- Output shaft of a servo motor for 9,000 rpm. Depths count rearward from the mounting face.
- Customer's end: 9 k6, 20 long, ahead of the face; key 3 x 3 x 12, M3 centre thread.
- Bearings: bore 12 at depth 2.5 to 10.5, bore 10 at 96.6 to 104.6. The front one locates the shaft both ways.
- Rotor packs, bore 13.00, depth 24 to 68, with a notch 3.03 wide to 7.9 from the axis for a key 3 x 3 x 36 at depth 28 to 64; a ring of bore 12.935, 3 wide, presses on at each end. All come from behind.
- Encoder: 1:3 taper, small end 4.6 across at depth 101.6, drawn in by an M3 screw.
- Loads: 190 N across at 10 ahead of the face, 38 N along either way, 2.7 N m.
- 20,000 a year.

Rings, packs and rear bearing slide on from behind, so the diameters fall toward the rear from a 15 mm collar: 12.97 for packs and rings, 12.5 for the neck, 10 for the rear bearing. The collar stops the first ring on one side and the front bearing on the other, and a circlip groove of 11.5 mm holds that bearing from the front.

It is turned from tempered 42CrMo4, milled for both keys and ground between centres on its four seats, which then share one axis. The encoder's taper would give the rear centre only a sharp rim to run on, so the blank has a 60 degree centre there, 4 mm across; taper and thread are bored out of it last, with the shaft held on its ground seats. Each seat has a relief 0.15 mm deep where the wheel runs out at the shoulder.

The relief at the mounting face is the most heavily bent section, 8.7 mm across. It sees 190 x 10 / 65 = 29 MPa in bending and about 21 MPa in shear at peak torque, both low for this steel.

The rear end has a tapered seat, 6.4 mm at its mouth, with an M3 thread ahead of it for the encoder's screw.

CAD program (build123d, mm):

```python
"""Shaft."""

import math
from build123d import *

LEAD_IN = 0.5  # chamfer of seats and shaft ends
PITCH = {2.5: 0.45, 3: 0.5, 4: 0.7}
FRONT_BORE = 12
REAR_BORE = 10
BEARING_W = 8
FRONT_BEARING_AT, REAR_BEARING_AT = 2.5, 96.6
SHAFT_CLIP_T = 1
SHAFT_CLIP_GROOVE = 11.5
SHAFT_CLIP_SLOT = 1.1
SHAFT_GROOVE_AT = FRONT_BEARING_AT - SHAFT_CLIP_T
STACK_L = 44
STACK_AT = 24
STACK_MID = STACK_AT + STACK_L / 2
ROTOR_BORE = 13
ROTOR_PLAY = 0.03
CORE_SEAT_D = ROTOR_BORE - ROTOR_PLAY
CORE_KEY_L = 36
RING_T = 3
SHAFT_D, SHAFT_L, CENTRE_THREAD, CENTRE_SINK = 9, 20, 9, 5.3
KEY_W = 3
KEY_L = 12
KEY_DEEP = 1.8
KEYWAY_W = KEY_W - 0.02  # P9
END_FIT, JOURNAL_FIT = 0.005, 0.004  # k6 and k5; the bearings have C3 clearance
RELIEF_W, RELIEF_DEEP = 0.9, 0.15  # the grinding wheel runs out at each shoulder
SHAFT_COLLAR_D, SHAFT_NECK_D, SHAFT_NECK_AT, SHAFT_END_AT = 15, 12.5, 72, 107
CONE_D, CONE_L, CONE_TAPER, CONE_THREAD = 6.4, 5.4, 1 / 3, 7  # seat of the encoder's shaft
UP = (Align.CENTER, Align.CENTER, Align.MIN)
DOWN = (Align.CENTER, Align.CENTER, Align.MAX)


def slope(degrees):
    return math.tan(math.radians(degrees))


def half_section(points, rounded=(), radius=0):
    """A closed outline of (radius, z), to be revolved about z; the corners listed are rounded."""
    with BuildSketch(Plane.XZ) as outline:
        Polygon(*points, align=None)
        if rounded:
            fillet([outline.vertices().sort_by_distance((*points[k], 0))[0] for k in rounded], radius)
    return outline.sketch


def drill_depth(d, thread):
    """A blind hole is drilled three pitches deeper than its thread."""
    return thread + 3 * PITCH[d]


def tapped(d, thread):
    """The room of a blind tapped hole, from z = 0 downward."""
    core, deep = (d - PITCH[d]) / 2, drill_depth(d, thread)
    with BuildPart() as hole:
        revolve(half_section([(0, 0), (0, -deep - core * slope(20)), (core, -deep), (core, -thread), (d / 2, -thread), (d / 2, 0)]), Axis.Z)
    return hole.part


RING_AT = STACK_AT - RING_T
CONE_END_D = CONE_D - CONE_L * CONE_TAPER
SHAFT_STEPS = [  # diameter, from, to
    (SHAFT_D + END_FIT, -SHAFT_L, 0),
    (FRONT_BORE + JOURNAL_FIT, 0, FRONT_BEARING_AT + BEARING_W),
    (SHAFT_COLLAR_D, FRONT_BEARING_AT + BEARING_W, RING_AT),
    (CORE_SEAT_D, RING_AT, SHAFT_NECK_AT),
    (SHAFT_NECK_D, SHAFT_NECK_AT, REAR_BEARING_AT),
    (REAR_BORE + JOURNAL_FIT, REAR_BEARING_AT, SHAFT_END_AT),
]
SHAFT_GROOVES = [  # diameter of the floor, from, to: the circlip's groove, then the reliefs
    (SHAFT_CLIP_GROOVE, SHAFT_GROOVE_AT, SHAFT_GROOVE_AT + SHAFT_CLIP_SLOT),
    *[(d - 2 * RELIEF_DEEP, end - RELIEF_W, end) for d, _, end in SHAFT_STEPS[:2]],
    *[(d - 2 * RELIEF_DEEP, start, start + RELIEF_W) for d, start, _ in SHAFT_STEPS[3::2]],
]
KEY_SEAT = Plane((0, KEY_DEEP - SHAFT_D / 2, -SHAFT_L / 2), x_dir=(0, 0, 1), z_dir=(0, -1, 0))
CORE_KEY_SEAT = Plane((0, KEY_DEEP - CORE_SEAT_D / 2, STACK_MID), x_dir=(0, 0, 1), z_dir=(0, -1, 0))
KEYWAYS = ((KEY_SEAT, KEY_L), (CORE_KEY_SEAT, CORE_KEY_L))

with BuildPart() as shaft:
    for d, start, end in SHAFT_STEPS:
        with Locations((0, 0, start)):
            Cylinder(d / 2, end - start, align=UP)
    rims = shaft.edges().filter_by(GeomType.CIRCLE).group_by(Axis.Z)
    chamfer([rims[k].sort_by(SortBy.RADIUS)[-1] for k in (0, 1, -1)], LEAD_IN)
    with Locations((0, 0, SHAFT_NECK_AT)):  # lead-in of the core's seat
        Cone(CORE_SEAT_D / 2, SHAFT_NECK_D / 2, 2 * LEAD_IN, align=UP)
    for d, start, end in SHAFT_GROOVES:
        revolve(half_section([(d / 2, start), (d / 2 + 1, start), (d / 2 + 1, end), (d / 2, end)]), Axis.Z, mode=Mode.SUBTRACT)
    for seat, length in KEYWAYS:
        with BuildSketch(seat):
            SlotOverall(length, KEYWAY_W)
        extrude(amount=KEY_W, mode=Mode.SUBTRACT)
    with Locations(Plane.XY.offset(-SHAFT_L).reverse()):  # centre hole DIN 332 D, without its short counterbore
        add(tapped(3, CENTRE_THREAD), mode=Mode.SUBTRACT)
        Cone(0, CENTRE_SINK / 2, CENTRE_SINK / 2 / slope(30), align=DOWN, mode=Mode.SUBTRACT)
    with Locations((0, 0, SHAFT_END_AT - CONE_L)):
        Cone(CONE_END_D / 2, CONE_D / 2, CONE_L, align=UP, mode=Mode.SUBTRACT)
        Cylinder(CONE_END_D / 2, LEAD_IN, align=DOWN, mode=Mode.SUBTRACT)
        add(tapped(3, CONE_THREAD), mode=Mode.SUBTRACT)

result = shaft.part
```
